Each side of the robot gets a plate for its name and ratings, two per machine and 200 a year. It must stay legible and clean for the life of the machine, with wiping and the odd scrape.

Measure from the middle of the plate's top edge, which lies 1 mm below a trim strip.

- The body wall behind it is flat and has M4 threads at x = ±76, 8 mm down, and x = ±53, 66 mm down.
- The wall ends 122 mm down.
- Lifting lugs stand at x = ±158, 104 to 116 mm down, and are 44 mm wide at the foot; slings hang from them, so keep well inside.

It carries no load.

Paint or a printed film would scratch, so the plate is bare 304 sheet, 1.5 mm thick and laser-cut. It is stiff enough to lie flat on four screws and needs no coating.

A blank plate would show neither name nor ratings, so both are laser-engraved, 0.2 mm deep: the name, the battery's 48 V and 30 Ah, the arm's load of 16 kg with the hand included, and the robot's mass of 155 kg, which whoever slings it must know. Letters should be at least 3 mm high; the smallest here are about 3.6 mm. The four lines stay within the field of 90 x 60 mm that is free between the screws.

The upper screws are wider apart than the lower ones, and the outline follows them: a trapezoid 180 mm wide at the top, 116 mm at the bottom and 80 mm high. That keeps each hole's centre about 10 mm from the slanted edges. It also draws in the lower corners, which lie nearest to the lifting lugs, where a slack sling would swing: they clear the lugs by 78 mm sideways, where a plate 180 mm wide all the way down would leave 46 mm.

The holes are 4.5 mm for M4. The corners are rounded by 2 mm at the top and 3 mm at the bottom, so that they do not catch a cloth or a sleeve.

CAD program (build123d, mm):

```python
"""Name plate."""

from build123d import *

CLEARANCE = {3: 3.4, 4: 4.5, 5: 5.5, 6: 6.6, 8: 9}
SIDES = (-1, 1)


def outline(points, plane=Plane.XY):
    """A closed sketch through (u, v) or (u, v, corner radius)."""
    points = list(points)
    if sum(a[0] * b[1] - b[0] * a[1] for a, b in zip(points, points[1:] + points[:1])) < 0:
        points.reverse()
    with BuildSketch(plane) as sketch:
        Polygon(*[p[:2] for p in points], align=None)
        for u, v, radius in (p for p in points if len(p) == 3):
            fillet(sketch.vertices().sort_by_distance((u, v, 0))[0], radius)
    return sketch.sketch


def half_section(points):
    """The (radius, z) section of a turned shape."""
    return outline(points, Plane.XZ)


def form_tool(points):
    with BuildPart() as tool:
        revolve(half_section(points), Axis.Z)
    return tool.part


def cut_form(seats, points):
    tool = form_tool(points)
    with Locations(*seats):
        add(tool, mode=Mode.SUBTRACT)


def drill(seats, diameter, depth, above=0):
    cut_form(seats, [(0, above), (diameter / 2, above), (diameter / 2, -depth), (0, -depth)])


NAME_PLATE_SEATS = [Pos(sx * x, y, 1.5) for x, y in ((76, -8), (53, -66)) for sx in SIDES]
NAME_PLATE_LINES = ("MOBILE MANIPULATOR", "Battery 48 V 30 Ah", "Load 16 kg with hand", "Mass 155 kg")

with BuildPart() as plate:
    extrude(outline([(-90, 0, 2), (-58, -80, 3), (58, -80, 3), (90, 0, 2)]), 1.5)
    drill(NAME_PLATE_SEATS, CLEARANCE[4], 1.5)
    with BuildSketch(Plane.XY.offset(1.5)):  # laser engraving, in the field between the screws
        for k, line in enumerate(NAME_PLATE_LINES):
            with Locations((0, -16 - 14 * k)):
                Text(line, 7)
    extrude(amount=-0.2, mode=Mode.SUBTRACT)

result = plate.part
```
